This part is the face of a robotic mower's control panel: it carries the screen's window and frames six rubber keys and two lamps. Depths count from its outer face, positions from its centre. A surrounding console has a recess of 62.4 x 104.4 mm and overlaps the edge, leaving about 55 x 96 mm in view. Underneath, a foam frame seals to a ledge 3.5 mm down. The circuit board's top lies 6 mm down, held by 2.2 mm screws on a 43 x 40 mm rectangle, and its screen reaches to 2.4 mm. The visible screen is 29 x 54 mm, 0.5 mm forward. Keys of 9 mm stand at 17, -3 and -16 mm lengthwise and lamps of 3 mm at 6.5, in rows 36 mm to each side. Rain, sun and thumbs; 20,000 a year.

The board needs a carrier, and the screen a frame, so one moulded plate does both. ASA suits the sun.

The plate is 62 x 104 mm and 2 mm thick. That leaves 0.4 mm over the screen and 1.5 mm for the squeezed foam. The console's overlap hides its edge, and so also the mould's gate.

The window lies in a pocket 1 mm deep that is 2 mm larger all round than the opening. A 1 mm sheet ends flush there, and the ledge gives the adhesive its width. Between pocket and key holes 2.3 mm of plate remain.

The key holes are 9.4 mm, so a 9 mm key slides with 0.2 mm all round, and the lamp holes 3.4 mm. Four bosses of 4.6 mm reach down to the board. Their 1.7 mm pilot holes run up into the plate for thread length but stop 0.6 mm under the face, so that no water gets in by the screws.

The part in FreeCAD (millimetres):

```python
"""Display panel."""

import math
import FreeCAD as App
import Part
from FreeCAD import Vector

PILOT = {2.2: 1.7, 2.9: 2.3, 3.5: 2.8}  # holes for thread-forming screws, ISO 7049
PANEL_SIZE = (62, 104)
SCREEN, KEYS_U, KEYS_Y, KEY_D, LAMP_U = (29, 54), (17, -3, -16), 36, 9, 6.5
DISPLAY_SCREWS = (43, 40)
BOARD_T = 1.6
DISPLAY_DROP = 7.6
UP = Vector(0, 0, 1)
SIDES = (1, -1)


def tan(degrees):
    return math.tan(math.radians(degrees))


def oblong(length, width, x=0, y=0):
    return [(x + a * length / 2, y + b * width / 2) for a, b in ((-1, -1), (1, -1), (1, 1), (-1, 1))]


def plan(corners, z, radius, grow=0):
    """The outline of an oblong at height z, rounded by radius and then grown all round."""
    inward = ((1, 1, 180), (-1, 1, 270), (-1, -1, 0), (1, -1, 90))
    arcs = [
        Part.makeCircle(radius + grow, Vector(x + a * radius, y + b * radius, z), UP, start, start + 90)
        for (x, y), (a, b, start) in zip(corners, inward)
    ]
    edges = []
    for arc, after in zip(arcs, arcs[1:] + arcs[:1]):
        edges += [arc, Part.makeLine(arc.valueAt(arc.LastParameter), after.valueAt(after.FirstParameter))]
    return Part.Wire(edges)


def block(corners, z0, z1, draft=1, radius=1, grow=0):
    """The outline at z0, extruded up to z1. It narrows on the way by draft degrees."""
    sketch = plan(corners, z0, radius, grow)
    if draft:
        return Part.makeLoft([sketch, plan(corners, z1, radius, grow - (z1 - z0) * tan(draft))], True, True)
    return Part.Face(sketch).extrude(Vector(0, 0, z1 - z0))


def post(x, y, d, root, tip, draft=0.6):
    """A boss that hangs down from its root: d across at its tip."""
    height = root - tip
    return Part.makeCone(d / 2, d / 2 + height * tan(draft), height, Vector(x, y, tip))


def bore(x, y, d, z0, z1):
    return Part.makeCylinder(d / 2, z1 - z0, Vector(x, y, z0))


def pilot(x, y, screw, mouth, floor):
    """The hole for a thread-forming screw, up from its chamfered mouth."""
    d = PILOT[screw]
    lead = Part.makeCone(d / 2 + 0.4, d / 2, 0.41, Vector(x, y, mouth - 0.01))
    return lead.fuse(bore(x, y, d, mouth + 0.4, floor))


PANEL_T = 2


def display_screws():
    return oblong(*DISPLAY_SCREWS)


panel = block(oblong(*PANEL_SIZE), -PANEL_T, 0, 1, 4)
panel = panel.multiFuse([post(x, y, 4.6, -1, BOARD_T - DISPLAY_DROP) for x, y in display_screws()])
panel = panel.cut([pilot(x, y, 2.2, BOARD_T - DISPLAY_DROP, -0.6) for x, y in display_screws()])
panel = panel.cut(block(oblong(*SCREEN, 0.5), -3, 1, 0, 1))
panel = panel.cut(block(oblong(*SCREEN, 0.5), -1, 1, 0, 1, 2))
panel = panel.cut([bore(u, s * KEYS_Y, d + 0.4, -3, 1) for s in SIDES for u, d in [*((u, KEY_D) for u in KEYS_U), (LAMP_U, 3)]])

result = panel.removeSplitter()
Part.show(result)
```
